Plastic shells cover a mobile robot's steel base plate. At four places a screw through the skirt must pull the shell against something firm, and this part provides it.

- Datum: the plate's top, and the shell's inner face at that level.
- The shell is 3 mm thick and leans inward by 3 degrees as it rises.
- Its screw is an M4 × 8, square to the shell, with its axis 18 mm above the plate at the shell's face. It goes in from outside; nobody can reach behind with a spanner.
- Room on the plate: 30 mm inboard by 28 mm along the shell.
- Someone tugging at the shell pulls the screw outward with 200 N.
- Shells come off for service many times in a unit's life.
- Needed: 800 a year.

With no access behind, the thread has to be in the bracket. A 4 mm plate holds 4 / 0.7 = 5.7 turns of M4, and the M4 × 8 screw passes through the 3 mm shell and fills them. Steel keeps the thread sound through repeated service, where plastic would strip.

The part is an angle of S235, laser-cut 24 mm wide and bent once with a 4 mm inner radius. The upright leg is 28 mm long and leans 3 degrees, so it lies flat on the shell. The foot runs 26 mm inboard, inside the 30 available, and is welded to the plate.

A 200 N pull at 18 mm bends the leg with 200 × 18 / (24 × 4² / 6) = 56 MPa. The thread is cut after welding, square to the leaning face, so weld distortion doesn't shift it. The bracket is powder coated with the plate, with a plug in the threaded hole: a coat of 0.08 mm on the flanks would narrow the thread by 4 × 0.08 = 0.32 mm at its pitch diameter, and the screw wouldn't go in.

The model, in OpenSCAD:

```openscad
// Shell bracket.

$fn = 96;

BASE_Z = 24;
BASE_T = 8;
BASE_TOP = BASE_Z + BASE_T;
WALL = 3;
DRAFT = 3;
SKIRT_SCREW_Z = 50;
TAB_T = 4;
TAB_R = 4;
TAB_W = 24;
TAB_FOOT = 26;
TAB_H = 28;

// How far the drafted wall stands out from its foot at that height.
function lean(z) = (BASE_TOP - z) * tan(DRAFT);

// Points on an arc about centre, from angle a to angle b.
function arc(centre, r, a, b, steps = 32) =
    [for (i = [0:steps]) let (t = a + (b - a) * i / steps)
        centre + r * [cos(t), sin(t)]];

rise = SKIRT_SCREW_Z - BASE_TOP;

module section() {
    bend_r = TAB_R + TAB_T;
    // Both bends share a centre, so the tab keeps its thickness around the corner.
    bend = [-bend_r * (1 + sin(DRAFT)) / cos(DRAFT), bend_r];
    tip = TAB_H * [-sin(DRAFT), cos(DRAFT)];

    polygon(concat(
        [[-TAB_FOOT, 0]],
        arc(bend, bend_r, -90, DRAFT),
        [tip, tip - TAB_T * [cos(DRAFT), sin(DRAFT)]],
        arc(bend, TAB_R, DRAFT, -90),
        [[-TAB_FOOT, TAB_T]]
    ));
}

module bracket() {
    difference() {
        rotate([90, 0, 0])
            linear_extrude(height = TAB_W, center = true)
                section();

        // Screw hole, square to the drafted wall
        translate([lean(SKIRT_SCREW_Z) + WALL / cos(DRAFT), 0, rise])
            rotate([0, 90 - DRAFT, 0])
                translate([0, 0, -3 * TAB_T])
                    cylinder(h = 3 * TAB_T, r = 2);
    }
}

bracket();
```
